A small quadcopter holds its height by air pressure, and the wash from its own propellers disturbs the reading. So does light on the sensor. We need a shield over the sensor that still lets slow pressure changes through.

The sensor sits on top of the circuit board; allow it a space 2.2 mm wide, 1 mm high and 3 mm long. Above the board the canopy leaves 4.2 mm at this spot. An aerial wire passes 2.65 mm from the sensor's centre, beyond one end of that space, and must not be touched. The shield has to stay put through flips and crashes and weigh next to nothing. 200,000 a year.

Open-cell foam passes pressure but slows gusts, and it blocks most light. I cut it from 3 mm strip as a small bridge, 4.4 mm long and 3 mm high, with a notch of 2.2 x 1 mm for the sensor. That leaves a foot 1.1 mm wide on each side to glue to the board, and 2 mm of foam overhead.

At 3 mm high it stays 1.2 mm below the canopy. Its end face is 1.5 mm from the sensor's centre, so it keeps about 0.9 mm off the wire. Die cutting makes the whole profile in one stroke. The notch runs right through, so its two ends are shielded only as far as the sensor fills it; whether that is enough has to be seen in flight.

The part in build123d (millimetres):

```python
"""Barometer cover. A bridge of open-cell foam that keeps wind and light from the barometer in its notch.

Drawn lying on its side, as it is cut: +y points up from the board, whose top is at y = -1.5, and the notch runs along z.
"""

from build123d import *

DIE_CORNER_R = 0.5
BARO_COVER = (4.4, 3, 3)
BARO_NOTCH = (2.2, 1)

length, height, thickness = BARO_COVER
with BuildPart() as cover:
    with BuildSketch():
        RectangleRounded(length, height, DIE_CORNER_R / 2)
        with Locations((0, -height / 2)):
            RectangleRounded(BARO_NOTCH[0], 2 * BARO_NOTCH[1], DIE_CORNER_R / 2, mode=Mode.SUBTRACT)
    extrude(amount=thickness)

result = cover.part
```
